Makes a sander's tilting table turn about its own top edge, where no axle can stand.

- Datum: the tilt centre. Angles start from the direction straight back from the abrasive, with up positive.
- Fixed side: a flat iron face with a greased groove of 21 mm mean radius, 8 mm wide and 5.2 mm deep. Metal surrounds it from −76° to +76°; beyond that it is open.
- Moving side: the table's bracket slides flat on that face. It covers −128° to +46° and has 4 mm pin holes at 21 mm radius, at −65° and +25°.
- The bracket turns from −30° to +45°.
- Load while unclamped: table weight and a leaning hand, 220 N.
- Wood dust may enter the groove.
- Quantity: 1,000 a year.

A curved key pinned to the bracket fills the groove. It is 7.7 mm wide, so it slides with 0.3 mm of play. At 4.76 mm thick it stays 0.44 mm off the groove's floor, and the two flat faces can clamp.

Its centreline runs from −75° to +35°, 10° past each pin, with round ends that push dust along. The upper end just stays on the bracket. With the bracket at −30° the key reaches from −105° to +5°, so about 80° of it is still in the groove; at +45° more than 100° is. That length keeps the table from rocking.

The two pins share 220 N, so mild steel S235 is ample. The profile is cut from plate and the 4 mm holes are drilled in a jig, because they must match the bracket. Tumbling takes off the burrs, and the part is blackened.

The model, in FreeCAD:

```python
"""Trunnion guide: the curved key, about the tilt centre. X points straight back, Y up and Z from the groove's floor to the bracket."""

from math import cos, radians, sin
import FreeCAD as App
import Part
from FreeCAD import Vector


def polar(r, angle):
    return Vector(r * cos(radians(angle)), r * sin(radians(angle)), 0)


GUIDE_R = 21
GUIDE_W = 8
GUIDE_T, GUIDE_PINS, GUIDE_ARC = 4.76, (-65, 25), (-75, 35)  # the key's thickness, the angles of its pins and the ends of its centreline


def arc_slot(r, start, end, w):
    middle = (start + end) / 2
    outer, inner = r + w / 2, r - w / 2
    start_tip = polar(r, start) + polar(w / 2, start - 90)
    end_tip = polar(r, end) + polar(w / 2, end + 90)
    arcs = [
        Part.Arc(polar(outer, start), polar(outer, middle), polar(outer, end)),
        Part.Arc(polar(outer, end), end_tip, polar(inner, end)),
        Part.Arc(polar(inner, end), polar(inner, middle), polar(inner, start)),
        Part.Arc(polar(inner, start), start_tip, polar(outer, start)),
    ]
    return Part.Face(Part.Wire([arc.toShape() for arc in arcs]))


guide = arc_slot(GUIDE_R, *GUIDE_ARC, GUIDE_W - 0.3).extrude(Vector(0, 0, GUIDE_T))
for a in GUIDE_PINS:
    guide = guide.cut(Part.makeCylinder(4 / 2, GUIDE_T, polar(GUIDE_R, a)))

result = guide
Part.show(result)
```
